This piece joins the spindle, the motor and the lift of a capping head that rises and falls at 150 mm/s.

- Datum: the spindle's axis; X points to the lift.
- Below, a spindle housing 62 mm across has four M5 threads on a 23 mm radius, at 45 degrees. Its upper ball bearing lies flush with the top: outer ring 32 mm outside, inner ring 20.4 mm across its shoulder. This piece must keep the outer ring in and leave the inner one free.
- Below at X = 88, a pillar 40 mm across carries the whole head, with two M6 threads at Y ±11.
- Above, four motor posts with M5 threads stand at ±34 by ±34 mm.
- At X = 165 an air cylinder's M10 rod end, with a 12 mm shoulder above, pulls up with up to 415 N.
- Wiped down. 60 a year.

Spindle, pillar and lift lie on one line, so a flat plate can join all three. I mill it from 12 mm aluminium, since everything that moves has to be lifted at each stroke.

Lifting bends it most at the pillar's screws: 415 N × 77 mm = 32 N m. The plate is 73 mm wide there, or about 46 mm after the two countersinks, which gives roughly 29 MPa. 6061-T6 takes several times that. Toward the lift the moment falls, so the outline tapers from 88 mm to 36 mm and sheds weight.

The hole over the spindle is 27 mm. It laps the bearing's 32 mm outer ring by 2.5 mm all round and clears the inner ring by 3.3 mm, so the plate serves as the bearing's cover as well.

The housing's and pillar's screws are countersunk from above, which leaves the top clear under the motor. The posts get 5.5 mm holes for screws from below, and the lift rod a 10.2 mm hole.

CAD program (build123d, mm):

```python
"""Capper head."""

import math
from itertools import product as pairs
from build123d import *

UP = (0, 0, 1)
DOWN = (0, 0, -1)
RIGHT = (1, 0, 0)
BACK = (0, 1, 0)
STANDING = (Align.CENTER, Align.CENTER, Align.MIN)
CLEAR = {3: 3.4, 4: 4.5, 5: 5.5, 6: 6.6, 8: 9, 10: 11, 12: 13.5}  # ISO 273, medium


def both(size):
    return (-size, size)


def grid(xs, ys, zs=0):
    """Every combination of the given coordinates."""
    return list(pairs(*(v if isinstance(v, (tuple, list)) else (v,) for v in (xs, ys, zs))))


def polar(radius, angle, z=0):
    return (radius * math.cos(math.radians(angle)), radius * math.sin(math.radians(angle)), z)


def ring(radius, z=0, count=4, start=45):
    return [polar(radius, start + k * 360 / count, z) for k in range(count)]


def level(points, z):
    return [(p[0], p[1], z) for p in points]


PLATE_T = 12
LIFT_X = 165
PILLAR_X = 88
PILLAR_SCREWS = both(11)
HOUSING_SCREWS = ring(23)
MOTOR_POSTS = grid(both(34), both(34))


def facing(point, way, x_dir=None):
    """A place whose z points along way."""
    return Location(Plane(point, x_dir=x_dir or (BACK if abs(way[0]) > 0.9 else Vector(RIGHT) - Vector(way) * way[0]), z_dir=way))


def hole(d, points, way, depth):
    with Locations(*[facing(p, way) for p in points]):
        Cylinder(d / 2, depth, align=STANDING, mode=Mode.SUBTRACT)


def countersunk(m, points, way, depth):
    """Clearance holes for ISO 10642 screws."""
    hole(CLEAR[m], points, way, depth)
    with Locations(*[facing(p, way) for p in points]):
        Cone(1.12 * m, CLEAR[m] / 2, 1.12 * m - CLEAR[m] / 2, align=STANDING, mode=Mode.SUBTRACT)


def outline(points, radius=0, plane=Plane.XY):
    """A face through points; a third number is that corner's own radius."""
    face = Face(Wire.make_polygon([(p[0], p[1], 0) for p in points]))
    for p in points:
        if r := p[2] if len(p) > 2 else radius:
            face = face.fillet_2d(r, [face.vertices().sort_by_distance((p[0], p[1], 0))[0]])
    return plane * face


def slab(points, thickness, radius=0, plane=Plane.XY, mode=Mode.ADD):
    extrude(outline(points, radius, plane), thickness, dir=plane.z_dir, mode=mode)


def mirrored(half):
    """An outline from its half on the +y side, given toward +x."""
    return [(p[0], -p[1], *p[2:]) for p in half] + half[::-1]


with BuildPart() as part:
    slab(mirrored([(-44, 44, 6), (50, 44, 10), (LIFT_X + 18, 18, 8)]), PLATE_T)
    hole(27, [(0, 0, 0)], UP, PLATE_T)
    countersunk(5, level(HOUSING_SCREWS, PLATE_T), DOWN, PLATE_T)
    countersunk(6, grid(PILLAR_X, PILLAR_SCREWS, PLATE_T), DOWN, PLATE_T)
    hole(CLEAR[5], MOTOR_POSTS, UP, PLATE_T)
    hole(10.2, [(LIFT_X, 0, 0)], UP, PLATE_T)

result = part.part
```
